- Base of a wheeled robot pedestal: it ties four outriggers to the frame above, and should put at least 18 kg low down.
- Datum: the pedestal's axis, with x and y square to the cover's sides.
- Below: outriggers on the diagonals, each with four M6 screws at 205 and 275 mm from the axis, 30 to either side of its centre line. The screws reach 8.4 mm into the plate.
- When the pedestal is about to tip, a castor pushes up with 450 N at 468 mm from the axis.
- Above: a frame with eight M10 screws at (±100, ±60) and (±30, ±100), reaching 10 mm in. Its foot has a Ø60 vent on the axis, which must stay open below.
- Four M6 screws pass through at (±128, ±128) to the cover's pillars.
- Room: the cover's skirt is 246 mm from the axis at its sides and 326 on the diagonals.
- 150 a year.

Ballast and structure can be one piece here. A 470 mm square of S235, 12 mm thick, weighs 20 kg and fills the cover. Its corners are cut by 32 mm: a full corner would reach 332 mm and strike the skirt at 326.

The plate is laser cut and then tapped, so no nuts are needed. Only the M6 threads' 5 mm core holes are drilled: they are under half the plate's thickness, too small for a clean laser cut. Twelve millimetres gives the M10 screws their 10 mm of thread and the M6 screws their 8.4.

The castor's 450 N levers the outrigger about the plate's cut corner, 310 mm out: 450 × 0.158 = 71 N m. The inner pair of M6 screws takes most of it, about 300 N each, which is light for M6. The pillars' screws have Ø9 holes, so the cover can settle in place. A Ø60 vent is cut in the middle.

CAD program (FreeCAD, mm):

```python
"""Ballast plate."""

import math
import FreeCAD as App
import Part
from FreeCAD import Vector

CLEAR = {3: 3.4, 4: 4.5, 5: 5.5, 6: 6.6, 8: 9, 10: 11}  # ISO 273 medium
SLOT_ASIDE = 30
LEG_SCREWS = (205, 275)
BALLAST_HALF, BALLAST_CHAMFER, BALLAST_T, VENT_D = 235, 32, 12, 60
PILLAR_AT = (128, 128)
FRAME_BOLTS = ((100, 60), (30, 100))


def sin(degrees):
    return math.sin(math.radians(degrees))


def cos(degrees):
    return math.cos(math.radians(degrees))


def evenly(count, start=0):
    return [start + k * 360 / count for k in range(count)]


def mirrored(x, y):
    return [(x, y), (-x, y), (-x, -y), (x, -y)]


LEG_TURNS = evenly(4, 45)
LEG_HOLES = [(r * cos(a) - side * SLOT_ASIDE * sin(a), r * sin(a) + side * SLOT_ASIDE * cos(a)) for a in LEG_TURNS for r in LEG_SCREWS for side in (1, -1)]
FRAME_HOLES = [hole for at in FRAME_BOLTS for hole in mirrored(*at)]

h, c = BALLAST_HALF, BALLAST_HALF - BALLAST_CHAMFER
corners = [(h, -c), (h, c), (c, h), (-c, h), (-h, c), (-h, -c), (-c, -h), (c, -h)]
plan = Part.Face(Part.makePolygon([Vector(x, y, 0) for x, y in corners + corners[:1]]))
part = plan.extrude(Vector(0, 0, BALLAST_T))

holes = [Part.makeCylinder(VENT_D / 2, BALLAST_T + 2, Vector(0, 0, -1))]
for size, places in ((6, LEG_HOLES), (10, FRAME_HOLES), (CLEAR[8], mirrored(*PILLAR_AT))):
    for x, y in places:
        holes.append(Part.makeCylinder(size / 2, BALLAST_T + 2, Vector(x, y, -1)))

result = part.cut(holes)
Part.show(result)
```
